A steel screw head turns against a painted equipment ear as it is tightened, and this part goes between them to save the paint. The head's underside is 11.2 mm across, with a 0.3 mm rounded rim. Below it is a plain neck 4.2 mm in diameter and 1.2 mm long, with a 0.2 mm fillet at the head; then the thread begins, with crests of 4.72 to 4.80 mm. The part is fitted over the thread and must then stay on the neck and turn there. The ear's hole is 6 mm wide, sometimes a slot, and the clamp load is 3.3 kN. Two million a year, for indoor rooms at 10 to 40 °C.

The part has to stretch over the thread once and then stay put, which suits a tough plastic: PA6. The 4.6 mm bore is 0.12 to 0.20 mm smaller than the crests, so it stretches by 2.6 to 4.3% going on and closes behind them. On the neck it has 0.2 mm of play all round, which also clears the fillet.

At 0.9 mm thick it leaves 0.3 mm of the neck free, so it can turn. The outside matches the head at 11.2 mm, for the most bearing area. Round a 6 mm hole, 3.3 kN over 60 mm² is 55 MPa. Over a long slot the pressure about doubles and the nylon yields; it also creeps, so some clamp load is lost.

It is injection moulded in many cavities, parted in its middle plane. Both faces are alike, so it can be fed either way up.

CAD program (CadQuery, mm):

```python
"""Washer. The same on both sides of its middle plane."""

import cadquery as cq

WASHER_D, WASHER_T = 11.2, 0.9
WASHER_BORE = 4.6  # pressed over the crests, which are rolled to 4.72 or more, it closes behind them on the neck

result = (
    cq.Workplane("XY")
    .circle(WASHER_D / 2)
    .circle(WASHER_BORE / 2)
    .extrude(WASHER_T / 2, both=True)
)
```
